Inside an optical module, a metal shield wall is pierced by two receptacles, 2.9 mm in diameter and 6.25 mm apart, in 3.0 mm bores. The wall is split at the bores' mid-height: the receptacles are laid in its lower half, and its upper half then comes down over them. Along the split, its rear face has a V-shaped lead-in groove, 0.72 mm high and 0.12 mm deep. The leak round them must be closed electrically. Behind the wall, 0.5 mm away, are the metal front faces of the two optical units: one 5 × 5.3 mm, the other round, 4.6 mm in diameter. Before the units go in, the part has to pass over a 4 mm flange on each receptacle, and then travel with them into a slot between wall and units. The flanges end up against the wall's front. It sees up to 70 °C and no movement afterwards. One goes into each of 100,000 modules a year.

The leak is a ring 0.05 mm wide round each receptacle, and the part must stretch from 2.9 to 4 mm to get there. That rules out metal, so it is silicone with a conductive filler, pressed in a mould parted in the middle.

Two round beads, 4.2 mm outside and 2.9 mm inside, cover the 3.0 mm bores and stay within the smaller unit's 4.6 mm face. They are 0.65 mm thick and squeezed to 0.5, or 23%, which gives contact pressure and draws the units' flanges against the wall's front. Where the beads cross the wall's groove, the gap is 0.62 mm and the squeeze only 0.03 mm, or 5%, so contact there is weak. Should it fail, the opening is 0.72 mm long, about a fortieth of the 30 mm wavelength at 10 GHz, and lets little through. The edges are rounded by 0.25 mm, so the beads slide into the slot instead of catching on the wall.

A bridge, 1.4 mm high, joins the beads: one piece to handle instead of two, already at the right pitch. It is only 0.5 mm thick, so it just fills the gap and takes none of the squeeze.

CAD program (FreeCAD, mm):

```python
"""Port gasket."""

import FreeCAD as App
import Part
from FreeCAD import Vector

LC_PITCH = 6.25
BARREL_D = 2.9
GASKET_T, GASKET_D, GASKET_FITTED = 0.65, 4.2, 0.5

rings = []
for y in (-LC_PITCH / 2, LC_PITCH / 2):
    base = Vector(-GASKET_T / 2, y, 0)
    ring = Part.makeCylinder(GASKET_D / 2, GASKET_T, base, Vector(1, 0, 0))
    ring = ring.cut(Part.makeCylinder(BARREL_D / 2, GASKET_T, base, Vector(1, 0, 0)))
    rims = [e for e in ring.Edges if isinstance(e.Curve, Part.Circle)]
    rings.append(ring.makeFillet(0.25, rims))

web_l = LC_PITCH - GASKET_D + 0.6
web = Part.makeBox(GASKET_FITTED, web_l, 1.4, Vector(-GASKET_FITTED / 2, -web_l / 2, -0.7))

result = web.multiFuse(rings).removeSplitter()
Part.show(result)
```
